Both arms of a small robot turn on one rod through the torso. It must hold them on and must not turn itself, or moving one arm would move the other.

From the robot's middle, the torso walls are at x ±22.75 to ±23, with holes of 1.55. The arms' inner plates have eyes of 1.75 and outer faces at x ±28.75. Between wall and plate sits a coil spring, 1.8 inside, which pushes the plate outward with 4.2 N; friction there should hold about 2 N mm.

Each arm's hollow gives 6 mm of room beyond its plate. The rod goes in from the left while the arms are still open, and the right end can be worked in place. The walls are thin sheet and must not be pushed along the rod when you do that. Expect 16,000 a year, used dry and indoors.

With 4.2 N along it, strength is no issue; fixing the two ends cheaply is. I cold head it from C10C steel wire.

The left end has a head 3.4 across and 0.65 thick, which cannot pass the 1.75 eye. The left arm rubs against it. Next comes a seat of 1.6, 7.5 long. It still clears the eye and the spring, but is 0.05 tight in the wall's 1.55 hole, so the rod is locked against turning. The rest is 1.5 and slides through the right wall.

Riveting the right end would drive the force into the thin walls. Instead the last 2.5 mm is pinched from the sides to 0.6 thick. The metal spreads to about 3.1 wide, enough to stop the right arm's eye, and the squeeze puts no load along the rod. It starts at x 28.75, so both springs work at the same length.

The part in CadQuery (millimetres):

```python
"""Shoulder rod. It lies along z, which is the brief's x: z = 0 is the robot's middle, and the head is on the left, at -z."""

from math import pi
import cadquery as cq

TIN = 0.25
TORSO_W = 46
ARM_GAP = 5.5
AXLE_D = 1.5
AXLE_HEAD_D = 3.4
AXLE_HEAD_H = 0.65
AXLE_FLAT_T, AXLE_FLAT_L = 0.6, 2.5  # the right arm turns against this end, pinched flat from the sides by jaws that stop on its tip
AXLE_SEAT_D = 1.6
AXLE_SEAT_L = 7.5
SIDE = TORSO_W / 2
ARM_X = SIDE + ARM_GAP

end = ARM_X + TIN
seat = AXLE_SEAT_L - end
flat_w = pi / 4 * (AXLE_D**2 - AXLE_FLAT_T**2) / AXLE_FLAT_T + AXLE_FLAT_T

rod = (
    cq.Workplane("XY", origin=(0, 0, -end - AXLE_HEAD_H))
    .circle(AXLE_HEAD_D / 2)
    .extrude(AXLE_HEAD_H)
    .faces(">Z")
    .workplane()
    .circle(AXLE_SEAT_D / 2)
    .extrude(AXLE_SEAT_L)
    .faces(">Z")
    .workplane()
    .circle(AXLE_D / 2)
    .extrude(end - seat)
    .faces(">Z")
    .workplane()
    .slot2D(flat_w, AXLE_FLAT_T, 90)
    .extrude(AXLE_FLAT_L)
    .edges("<Z or >Z")
    .fillet(0.2)
)

result = rod
```
